On each side of a small lift's deck, an upright plate joins the deck to its pivot. Take the pivot as datum, x along the deck and z up.

The deck is 128 mm long, from x -11 to 117, and 9.8 to 10.2 mm thick, with its underside at z 13.5. A tab 82 mm long, centred at x 53, sticks out 10 mm from its edge. Slits for 3.5 mm screws enter that edge at x 0 and 106, at z 18.5. At the pivot the plate turns on a nylon sleeve 10 mm across.

When the lift is down, the 15 mm flange of another bush comes to x 49, z -18 and stands 2.8 mm into the plate's layer. Play can bring it a few millimetres higher.

The load is light, about 1 N at each pivot, but pupils will grip the plate. Build 10,000 a year.

The plate rests on the pivot's sleeve and carries the deck by its tab. I laser-cut it from 10 mm plywood, flush with the end of the tab.

A hooked slot, 82.4 x 10.3 mm, opens at the top between two lips 4 mm high. It slides over the tab sideways, and the lips hold the deck down. Two drilled 3.8 mm holes at x 0 and 106 take the screws that keep it there.

The pivot hole is 10.3 mm, so the sleeve turns freely. The lower edge lies 11 mm below the pivot, which leaves 5.8 mm of wood under the hole.

With the lift down, that edge would touch the other bush's flange, whose top reaches z -10.5. A notch of 11.5 mm radius at x 53 gives it room, play included. The notch's lips are rounded to 3 mm and the lower corners to 10 mm, where hands grip the plate.

The part in build123d (millimetres):

```python
"""Side plate. About the deck pivot, drawn flat: x runs along the deck, y is the brief's z, and the thickness lies along z.
The notch clears the other bush's flange when the lift is down."""

from build123d import *

PLY = 10
PLY_TOL = 0.2  # calibrated laser plywood, bought and gauged to plus or minus this
SLOT_PLAY, SLOT_RISE = 0.2, PLY_TOL + 0.1  # at each end of a tab, and over it
HOOK_H, HOOK_REACH = 4, 4.5  # the lips that close a slot round its tab
CORNER_CUT = 3
CLEAR_D = 3.8  # drilled, as the laser cuts no hole under 0.7 of the board's thickness
NICK_R = 0.5  # the nick in an edge at which a board parts from its sheet
BUSH_D = 10
BUSH_HOLE_D = BUSH_D + 0.3
ARM_R = 11
PIVOT_RISE = 13.5  # from the pivot up to the deck's underside
DECK_PITCH, DECK_TAB = 106, 82
SIDE_CORNER_R, NOTCH_R, NOTCH_LIP_R, SIDE_NICK_Z = 10, 11.5, 3, 12
MIN_Y = (Align.CENTER, Align.MIN)


def corners(sketch, *points):
    return [sketch.vertices().sort_by_distance(Vector(p))[0] for p in points]


def hooked_slot(tab):
    """The room for a tab that stands on the origin, open between two bevelled lips toward -y."""
    half, mouth = tab / 2 + SLOT_PLAY, tab / 2 - HOOK_REACH
    right = [(mouth + CORNER_CUT, -HOOK_H), (mouth, CORNER_CUT - HOOK_H), (mouth, 0), (half, 0), (half, PLY + SLOT_RISE)]
    with BuildSketch(mode=Mode.PRIVATE) as slot:
        Polygon(*right, *[(-x, y) for x, y in reversed(right)], align=None)
    return slot.sketch


middle, end, top = DECK_PITCH / 2, DECK_PITCH + ARM_R, PIVOT_RISE + PLY + SLOT_RISE + HOOK_H
slot = hooked_slot(DECK_TAB)
with BuildPart() as plate:
    with BuildSketch() as face:
        with Locations((middle, -ARM_R)):
            Rectangle(end + ARM_R, top + ARM_R, align=MIN_Y)
            Circle(NOTCH_R, mode=Mode.SUBTRACT)
        fillet(corners(face, (-ARM_R, -ARM_R), (end, -ARM_R)), SIDE_CORNER_R)
        fillet(corners(face, (middle - NOTCH_R, -ARM_R), (middle + NOTCH_R, -ARM_R)), NOTCH_LIP_R)
        chamfer(corners(face, (-ARM_R, top), (end, top)), CORNER_CUT)
        with Locations((middle, top - HOOK_H)):
            add(slot, rotation=180, mode=Mode.SUBTRACT)
        with Locations((middle, PIVOT_RISE + PLY / 2)), GridLocations(DECK_PITCH, 0, 2, 1):
            Circle(CLEAR_D / 2, mode=Mode.SUBTRACT)
        Circle(BUSH_HOLE_D / 2, mode=Mode.SUBTRACT)
        with Locations((-ARM_R, SIDE_NICK_Z), (end, SIDE_NICK_Z)):
            Circle(NICK_R, mode=Mode.SUBTRACT)
    extrude(amount=PLY)

result = plate.part
```
